- Job: joins a robot's shoulder reducer to the top of its aluminium base.
- Datum: shoulder axis, and the base's top as height 0.
- Base: top wall 12 thick, with a 116 mm opening on the axis.
- Reducer, from above: fixed ring 110 in diameter, its face at height 4, with sixteen M5 threads on a 100 circle, the first straight ahead. They are reached only from below.
- Motor adapter, from below: face 112 in diameter at height −8, spigot 84 × 8. Its four M5 screws use the reducer's threads at 0, 90, 180 and 270°.
- Above, the reducer's turning screw heads pass at height 14, on a 132 circle.
- Loads: 243 N m about the axis at peak, reversing; 150 N m of tilt.
- The plate must return to the same place after removal.
- 500 a year.

The reducer's screws must come up from below, while the plate itself is bolted to the base from above, so it has two levels: a 135 mm square, 8 thick, on the base, and a spigot reaching 8 down into the opening. S235 is milled from both sides and nickel-plated.

A 110 mm recess, 4 deep, centres the reducer, and an 84 mm bore takes the adapter. That leaves 12 mm of steel between them. Twelve M5 heads sink 5.5 mm into the underside, so the adapter lies flat over them; the other four holes are plain, for the adapter's own screws.

Two 6 mm dowels, 141.6 mm apart, take the torque: 243 / 0.1416 = 1.7 kN each, or 61 MPa in shear. One stands in a round hole, the other in a slot that points at the first, so their distance may stray. The spigot is 0.2 mm loose, so it doesn't fight the dowels.

The plate also fits turned by 180°, with the slot on the other dowel; the errors of the dowel holes then shift the reducer's axis, so it needn't return to the same place. A spot-drilled mark on its top, 2 mm wide and 1 deep, therefore stands beside the round hole. The base's designer is asked for the same mark in the base's top at (70.5, 42), 3 mm outside the plate's edge; the plate goes on with the two marks side by side.

Four M6 screws at the corners hold the tilt. Their heads stand 1 mm proud, well below the turning screws.

The part in build123d (millimetres):

```python
"""Shoulder plate."""

import math
from build123d import *

LEAD_IN = 0.5
CLEARANCE = {3: 3.4, 4: 4.5, 5: 5.5, 6: 6.6, 8: 9, 12: 13.5}  # ISO 273
COUNTERBORE = {4: 8, 5: 10, 6: 11, 8: 14}
PLATE_SIZE, PLATE_T, PLATE_SPIGOT_D, PLATE_SPIGOT_H, PLATE_RECESS, PLATE_SINK = 135, 8, 116, 8, 4, 5
PLATE_CORNER = 1.5
PLATE_PLAY = 0.2  # off the spigot: both faces are milled
PLATE_SCREWS = [(i * 57, j * 57) for i in (-1, 1) for j in (-1, 1)]
PLATE_DOWELS = [(57, 42), (-57, -42)]
PLATE_DOWEL_D = 6
PLATE_MARK_AT, PLATE_MARK_DEPTH = (63.5, 42), 1  # beside the round hole; it faces the base's mark, as the plate also fits turned by 180 degrees
DOWEL_SLOT_L, DOWEL_PLAY = 7, 0.02  # the second dowel stands in a slot that points at the first, so their distance may stray
SPLINE_SCREW_SINK = 5.5
SIZE_32 = dict(d=142, pcd=132, neck=110, neck_pcd=100, screw=5, h=42, ring=15, flange=4, cup=82, teeth=14)
SPLINE_SCREWS = 16
SHOULDER_ADAPTER = dict(d=112, t=10, spigot=84, spigot_h=8, pcd=SIZE_32["neck_pcd"], screw=5, thread=9)
HIGH = (Align.CENTER, Align.CENTER, Align.MAX)
OVER = Rot(180, 0, 0)


def polar(r, degrees):
    return r * math.cos(math.radians(degrees)), r * math.sin(math.radians(degrees))


def circle_of(pcd, count, start=0):
    return [polar(pcd / 2, start + 360 * k / count) for k in range(count)]


SHOULDER_SHORT_SCREWS = [p for k, p in enumerate(circle_of(SIZE_32["neck_pcd"], SPLINE_SCREWS)) if k % 4]
DOWEL_SLOT = Pos(*PLATE_DOWELS[1]) * Rot(0, 0, math.degrees(math.atan2(*PLATE_DOWELS[0][::-1])))


def drilled(*points):
    """A hole of one half section, down from each location."""
    rim = Wire.make_polygon([(r, 0, z) for r, z in ((0, points[0][1]), *points)])
    add(Solid.revolve(Face(rim), 360, Axis.Z), mode=Mode.SUBTRACT)


def plain_hole(d, depth):
    drilled((d / 2, 0), (d / 2, -depth), (0, -depth))


def seat(d, depth):
    """A bore with its lead-in."""
    drilled((d / 2 + LEAD_IN, 0), (d / 2, -LEAD_IN), (d / 2, -depth), (0, -depth))


def counterbored_hole(size, sink, depth):
    head, shank = COUNTERBORE[size] / 2, CLEARANCE[size] / 2
    drilled((head, 0), (head, -sink), (shank, -sink), (shank, -depth), (0, -depth))


def from_above(z, points=((0, 0),)):
    return Locations(*[Pos(x, y, z) for x, y in points])


def from_below(z, points=((0, 0),)):
    return Locations(*[Pos(x, y, z) * OVER for x, y in points])


def plate_outline():
    with BuildSketch() as outline:
        Rectangle(PLATE_SIZE, PLATE_SIZE)
        chamfer(outline.vertices(), PLATE_CORNER)
    return outline.sketch


def dowel_slot():
    with BuildSketch() as slot:
        with Locations(DOWEL_SLOT):
            SlotOverall(DOWEL_SLOT_L, PLATE_DOWEL_D + DOWEL_PLAY)
    return slot.sketch


with BuildPart() as plate:
    extrude(plate_outline(), PLATE_T)
    Cylinder((PLATE_SPIGOT_D - PLATE_PLAY) / 2, PLATE_SPIGOT_H, align=HIGH)
    chamfer(plate.edges().group_by(Axis.Z)[0] + plate.edges().group_by(Axis.Z)[-1], LEAD_IN)
    with from_above(PLATE_T):
        seat(SIZE_32["neck"], PLATE_RECESS)
    with from_below(-PLATE_SPIGOT_H):
        seat(SHOULDER_ADAPTER["spigot"], PLATE_SPIGOT_H + PLATE_T)
    with from_below(-PLATE_SPIGOT_H, SHOULDER_SHORT_SCREWS):
        counterbored_hole(5, SPLINE_SCREW_SINK, PLATE_SPIGOT_H + PLATE_T)
    with from_below(-PLATE_SPIGOT_H, circle_of(SHOULDER_ADAPTER["pcd"], 4)):
        plain_hole(CLEARANCE[5], PLATE_SPIGOT_H + PLATE_T)
    with from_below(0, PLATE_DOWELS[:1]):
        seat(PLATE_DOWEL_D, PLATE_T)
    extrude(dowel_slot(), PLATE_T, mode=Mode.SUBTRACT)
    chamfer(plate.edges(Select.LAST).group_by(Axis.Z)[0], LEAD_IN)
    with from_above(PLATE_T, PLATE_SCREWS):
        counterbored_hole(6, PLATE_SINK, PLATE_T)
    with from_above(PLATE_T, [PLATE_MARK_AT]):
        drilled((PLATE_MARK_DEPTH, 0), (0, -PLATE_MARK_DEPTH))  # a 90 degree spot drill

result = plate.part
```
